A bandsaw's motor hangs behind the frame and drives the lower wheel by a V-belt. This part carries the motor and lets the belt be tightened.

Datum: the motor's axis; x to the right and y up, seen from the front.

- Motor: 22 kg, flange face with a 110 mm spigot and four M8 threads on a 130 mm circle. Torque 15 N·m.
- The part lies flat against the frame's back, which has a 132 mm hole round the motor's axis.
- The frame has M10 threads at (-92, 60), (102, -45) and (102, 80). Bolts go in from behind.
- The wheel's axis is at (130, 295). The motor must move at least 18 mm each way along that line, and be clamped anywhere between.
- A handle with an M8 stud 9 mm long, to pull the belt tight.
- The base is 140 mm below the axis, and a dust port starts 230 mm to the right.
- 400 a year.

The motor has to move along the belt and then be clamped, so the plate swings about one bolt and is held by two more in curved slots. All three tighten from behind with one spanner.

The pivot at (-92, 60) is 110 mm from the motor's axis, nearly square to the belt's line. Slots of 11 degrees each way therefore move the motor 21 mm each way. They are 11.5 mm wide, on radii of 221 and 195 mm about the pivot.

It is 10 mm S235, laser cut and painted. The plate lies on the frame, so the motor's screws must not stand proud: they are countersunk from the frame side, 0.3 mm below the face. An M8 x 20 screw then has about 10 mm in the motor. The same thickness gives the handle's 9 mm stud seven turns of M8 thread, and its end stays 1 mm below the face.

The centre hole is 110.3 mm, so the spigot brings the motor to within 0.15 mm of its place. The countersunk heads have no play in their cones, so they settle the rest as they clamp it. The handle sits at (-94, -80), on the side away from the slots.

CAD program (FreeCAD, mm):

```python
"""Motor plate."""

import FreeCAD as App
import Part
from FreeCAD import Vector
from math import atan2, cos, degrees, hypot, radians, sin

MOTOR_PLATE_T = 10
MOTOR_SWING = 11
MOTOR_SPIGOT = 110
MOTOR_PCD = 130
MOTOR_BOLTS, MOTOR_HANDLE = [(-92, 60), (102, -45), (102, 80)], (-94, -80)  # the first bolt is the pivot, the others run in the slots


def arc_slot(centre, middle, swing, width, depth):
    """A slot curved about the centre, swinging equally to both sides of the middle point."""
    dx, dy = middle[0] - centre[0], middle[1] - centre[1]
    r, h = hypot(dx, dy), width / 2
    c, s = cos(radians(swing)), sin(radians(swing))
    inner, outer = r - h, r + h
    a, b = Vector(outer * c, -outer * s, 0), Vector(outer * c, outer * s, 0)
    d, e = Vector(inner * c, inner * s, 0), Vector(inner * c, -inner * s, 0)
    arcs = [
        Part.Arc(a, Vector(outer, 0, 0), b),
        Part.Arc(b, Vector(r * c - h * s, r * s + h * c, 0), d),
        Part.Arc(d, Vector(inner, 0, 0), e),
        Part.Arc(e, Vector(r * c - h * s, -r * s - h * c, 0), a),
    ]
    slot = Part.Face(Part.Wire([arc.toShape() for arc in arcs])).extrude(Vector(0, 0, depth))
    slot.Placement = App.Placement(
        Vector(centre[0], centre[1], 0),
        App.Rotation(Vector(0, 0, 1), degrees(atan2(dy, dx))),
    )
    return slot


def hole(x, y, diameter):
    """A cylinder to cut a hole through the plate."""
    return Part.makeCylinder(diameter / 2, MOTOR_PLATE_T, Vector(x, y, 0))


pivot = MOTOR_BOLTS[0]
outline = [(-112, 78), (-112, -98), (90, -104), (142, -10), (116, 140), (70, 140)]
points = [Vector(x, y, 0) for x, y in outline]
plate = Part.Face(Part.makePolygon(points + points[:1])).extrude(Vector(0, 0, MOTOR_PLATE_T))
corners = [e for e in plate.Edges if abs(e.tangentAt(e.FirstParameter).z) > 0.99]
plate = plate.makeFillet(16, corners)

plate = plate.cut(hole(0, 0, MOTOR_SPIGOT + 0.3))
plate = plate.cut(hole(*pivot, 11))
plate = plate.cut(hole(*MOTOR_HANDLE, 8))
for angle in (45, 135, 225, 315):
    x = MOTOR_PCD / 2 * cos(radians(angle))
    y = MOTOR_PCD / 2 * sin(radians(angle))
    plate = plate.cut(hole(x, y, 9))
    # 90 degree countersink, as deep as its radius
    plate = plate.cut(
        Part.makeCone(18.5 / 2, 0, 18.5 / 2, Vector(x, y, MOTOR_PLATE_T), Vector(0, 0, -1))
    )
for bolt in MOTOR_BOLTS[1:]:
    plate = plate.cut(arc_slot(pivot, bolt, MOTOR_SWING, 11.5, MOTOR_PLATE_T))

result = plate
Part.show(result)
```
